Inside a vacuum valve, a steel stem turns in a steel body, and the two must not rub. This bearing sits at the stem's inner end. Heights start at the top of the stem's collar.

- Stem: 14.95 mm journal above a 23 mm collar.
- Body: a 24 mm counterbore up to height 1.5, then a 19 mm bore.
- Above the bearing, an O-ring of 2.65 mm cord needs 3.5 mm of height. The upper bearing ends at 7.5.
- The stem's nut pulls the collar upward with up to about 1.4 kN. A lever adds about 470 N sideways.
- Gas must not stay trapped between the bearing and the O-ring.
- The place sees vacuum, corrosive gas, -26 °C and bakes at 150 °C. The stem makes slow quarter turns.
- 400 are needed each year.

Two loads meet here, one along the stem and one across it, so the piece is a flanged bush. PEEK carries both without lubricant, resists the gas and keeps enough strength through the bake. At this volume it is turned from rod, bore and outside in one chucking.

The flange, 23 mm across and 1.5 mm thick, separates the collar from the body. It bears on the body between 19 and 23 mm, so 1.4 kN gives about 11 MPa. The sleeve is 18.95 mm outside and 15 mm inside, with 0.05 mm of play at each surface. Its total length of 4 mm leaves the O-ring its 3.5 mm. The side load spreads over 15 × 4 mm, or about 8 MPa.

A notch 1.5 mm wide is milled through one side of the flange and 0.3 mm into the sleeve. It opens the clearance round the sleeve to the cavity, so gas under the O-ring can be pumped away.

The model, in OpenSCAD:

```openscad
// Lower bearing.

$fn = 96;

EDGE = 0.3;  // broken edges
GLAND_D = 19;
PLAY = 0.05;  // bearings in the gland, and stem in the bearings
BEARING_BORE = 15;
COLLAR_D = 23;
THRUST_D = COLLAR_D;
THRUST_T = 1.5;
LOWER_L = 4;
NOTCH_W = 1.5;
NOTCH_DEPTH = THRUST_T + 0.3;  // vents the gland under the O-ring into the cavity

eps = 0.01;

module flanged_bush(flange_d, flange_t, length) {
    bore_r = BEARING_BORE / 2;
    bush_r = (GLAND_D - PLAY) / 2;
    rotate_extrude()
        polygon([
            [bore_r, 0],
            [flange_d / 2, 0],
            [flange_d / 2, flange_t],
            [bush_r, flange_t],
            [bush_r, length - EDGE],
            [bush_r - EDGE, length],
            [bore_r, length]
        ]);
}

difference() {
    flanged_bush(THRUST_D, THRUST_T, LOWER_L);
    translate([0, -NOTCH_W / 2, -eps])
        cube([THRUST_D, NOTCH_W, NOTCH_DEPTH + eps]);
}
```
